- Holds a rubber O-ring, 39.5 × 1.5 mm, under a sliding floor cover, so that the cover grips its column and keeps splashes out.
- Datum: flat underside of the cover, 1 mm brass sheet with a 40.6 mm hole. Measure downwards.
- Column: 40 mm chromed tube through the middle. It may lean 2 degrees (1 in 29) relative to the cover.
- Near the column, parts of the foot come up to 4 mm below the datum.
- The cover is lifted rarely; the ring must stay in place as it slides.
- The joint to the cover must not warp the sheet.
- Damp air and cleaning water. 10,000 a year.

A 1 mm sheet is too thin to hold an O-ring, so the groove needs a piece of its own. There are only 4 mm of height, and the collar uses 2.8.

I leave the groove open at the top and let the cover close it. It is 2 mm wide and 42.4 mm across, which leaves 1.2 mm between groove and column for the 1.5 mm cord, a squeeze of 20%. Below it a lip 0.8 mm thick comes in to 40.6 mm and carries the ring when the cover slides.

With the groove open at one end, everything is turned from CW617N hollow bar in one chucking. The outside is 48 mm, so a flat band 2.8 mm wide meets the sheet. Soft solder holds it there, as brazing heat would soften and warp the cover. Both are chromed together afterwards, before the rubber goes in.

The model, in OpenSCAD:

```openscad
// Cover collar. z = 0 is its lower face, z points up, and the cover's underside lies on its top at z = 2.8.

$fn = 96;

COVER_HOLE = 40.6;
COLLAR_D = 48;
COLLAR_H = 2.8;
COLLAR_GROOVE = 42.4;
SEAL_W = 2;

eps = 0.01;

difference() {
    cylinder(d = COLLAR_D, h = COLLAR_H);
    translate([0, 0, -eps])
        cylinder(d = COVER_HOLE, h = COLLAR_H + 2 * eps);
    translate([0, 0, COLLAR_H - SEAL_W])
        cylinder(d = COLLAR_GROOVE, h = SEAL_W + eps);
}
```
